- Job: closes the front of a small delivery robot's welded steel chassis and passes the front axle's loads into the two side rails.
- Datum: middle of its front face, at rail mid-height.
- Rails: 25 mm high, inner faces 157.5 mm either side; their front ends and tops are flush with this part.
- Two 25 mm square tubes butt on the front face, 45 mm either side of the middle.
- A 6 mm plate, 172 mm wide, lies on top, reaches 32 mm back from the front face and is welded along its rear edge.
- Load: a kerb blow at one front wheel twists the part about its length with 1.08 kN m, fed in near the middle and leaving half into each rail. It also bends the part with 3.6 kN up and 4.3 kN back and, as the wheel stands 258 mm off the middle, turns it about the vertical with 1.1 kN m.
- Room: 50 mm back from the front face.
- Outdoors, in road spray.
- 30 a year.

Twist decides the section, so it is a closed tube. Each half carries 540 N m. In a 40 x 25 x 3 tube that gives 540 N m / (2 x 37 x 22 mm² x 3 mm) = 111 MPa of shear, against about 205 at yield for S355. A 25 mm square tube of the same wall would see 186 MPa, which leaves too little for bending; it would also be too narrow for the plate's 32 mm lap. Bending from the same blow comes on top. Where the two tubes butt, 112.5 mm from the rails, it is 203 N m upright and 636 N m in plan, or 78 + 179 = 257 MPa at a corner, without the plate's help. With the shear that makes √(257² + 3 x 111²) = 320 MPa against 355 at yield. A 2 mm wall would see 350 MPa of bending and 155 of shear, together 440, and yield; hence the 3 mm. The joint is still to be tested.

The 40 mm side lies flat. Behind the plate's edge that leaves 8 mm, less the tube's 4.5 mm rounded corner, for the weld: enough for a 3 mm fillet. The 25 mm height matches the rails and the two tubes in front, so the plate lies flat.

The tube is sawn square to 315 mm and fits between the rails. Welding shuts both ends, so a 4 mm hole in the middle of the underside lets the hot air out and later drains water.

CAD program (FreeCAD, mm):

```python
"""Front cross tube: x to the right, y forward, z up.

The origin is the middle of the tube, 20 mm behind the brief's datum."""

import FreeCAD as App
import Part
from FreeCAD import Vector

TUBE, TUBE_CORNER, TUBE_VENT = 25, 1.5, 4  # the corners' radius in walls
RAIL_X = 170
FRONT_CROSS_W, FRONT_CROSS_WALL = 40, 3  # a kerb blow would make a 2 mm wall yield


def bar(start, end, w, h, r):
    """A solid bar along x, its four long edges rounded."""
    box = Part.makeBox(end - start, w, h, Vector(start, -w / 2, -h / 2))
    long_edges = [e for e in box.Edges if e.BoundBox.XLength > (end - start) / 2]
    return box.makeFillet(r, long_edges)


def tube(start, end, w, h, wall):
    """A length of rectangular tube along x."""
    outer = bar(start, end, w, h, TUBE_CORNER * wall)
    inner = bar(start, end, w - 2 * wall, h - 2 * wall, (TUBE_CORNER - 1) * wall)
    return outer.cut(inner)


CROSS_HALF = RAIL_X - TUBE / 2


def make_front_cross_tube():
    cross = tube(-CROSS_HALF, CROSS_HALF, FRONT_CROSS_W, TUBE, FRONT_CROSS_WALL)
    vent = Part.makeCylinder(TUBE_VENT / 2, 8, Vector(0, 0, -TUBE / 2 - 4))
    return cross.cut(vent)


result = make_front_cross_tube()
Part.show(result)
```
